Crane point on the side of a motor, 6,000 a year. Heights count from the centre line of a T-slot that runs lengthwise in the side panel.

- Panel: flat up to 9 mm above the line, then falling away at 45°.
- Fixing: two M6 screws, 39 mm apart along the slot, into a strip inside it.
- Load: 650 N, straight up or leaning up to 20° inward over the motor.
- Takes a shackle pin of up to 14 mm, which must pass above the panel's top edge, 37 mm up.
- A cable plug crosses overhead; nothing may stand higher than 63 mm.
- Indoors, with oil mist; painted surroundings.

A flat plate does this job, so the lug is laser cut from 4.76 mm S355, tumbled to take off sharp edges, and powder coated.

The eye is 17 mm across with its centre at 44 mm, which puts a pin above the panel's edge. The top ends at 60 mm, under the plug. Beside the eye 21.4 mm of width remains, so 650 N gives 650 / (21.4 × 4.76) = 6.4 MPa.

The leaning sling loads the plate hardest. Its inward part, 650 × sin 20° = 222 N, bends the plate over the panel's edge 35 mm below the eye: 222 N × 35 mm / 222 mm³ = 35 MPa, well within this steel. For that reason the plate is 60 mm wide at the foot and tapers to 29 mm only above it. Two 6.6 mm holes take the screws, placed evenly about the eye so that a straight lift does not twist the lug.

The part in FreeCAD (millimetres):

```python
"""Lifting lug."""

import math
import FreeCAD as App
import Part
from FreeCAD import Vector

METRIC = {3: (0.5, 3.4, 5.5, 2.5), 4: (0.7, 4.5, 7, 3), 5: (0.8, 5.5, 8.5, 4), 6: (1, 6.6, 10, 5), 8: (1.25, 9, 13, 6), 12: (1.75, 13.5, 18, 10)}
LUG_W = 60
LUG_TOP_W = 29
LUG_T = 4.76
LUG_FOOT, LUG_WAIST, LUG_TOP, LUG_EYE_Z, LUG_EYE_D, LUG_PITCH = -11, 7, 60, 44, 17, 39  # from the T-slot's middle


def mirrored(half):
    """A whole outline from its half on the positive side."""
    return [*half, *[(-a, *rest) for a, *rest in reversed(half) if a]]


def outline(corners, thickness):
    points = [Vector(x, y, 0) for x, y, _ in corners]
    flat = Part.Face(Part.makePolygon(points + points[:1]))
    solid = flat.extrude(Vector(0, 0, thickness))
    for radius in sorted({c[2] for c in corners}):
        spots = [Vector(c[0], c[1], thickness / 2) for c in corners if c[2] == radius]
        edges = [e for e in solid.Edges if any(math.dist(s, e.CenterOfMass) < 1e-4 for s in spots)]
        solid = solid.makeFillet(radius, edges)
    return solid


LUG_OUTLINE = mirrored([(LUG_W / 2, LUG_FOOT, 2), (LUG_W / 2, LUG_WAIST, 5), (LUG_TOP_W / 2, LUG_TOP, 3)])
LUG_HOLES = [(-LUG_PITCH / 2, 0), (LUG_PITCH / 2, 0)]

lug = outline(LUG_OUTLINE, LUG_T)
lug = lug.cut(Part.makeCylinder(LUG_EYE_D / 2, LUG_T + 2, Vector(0, LUG_EYE_Z, -1)))
for x, y in LUG_HOLES:
    lug = lug.cut(Part.makeCylinder(METRIC[6][1] / 2, LUG_T + 2, Vector(x, y, -1)))

result = lug
Part.show(result)
```
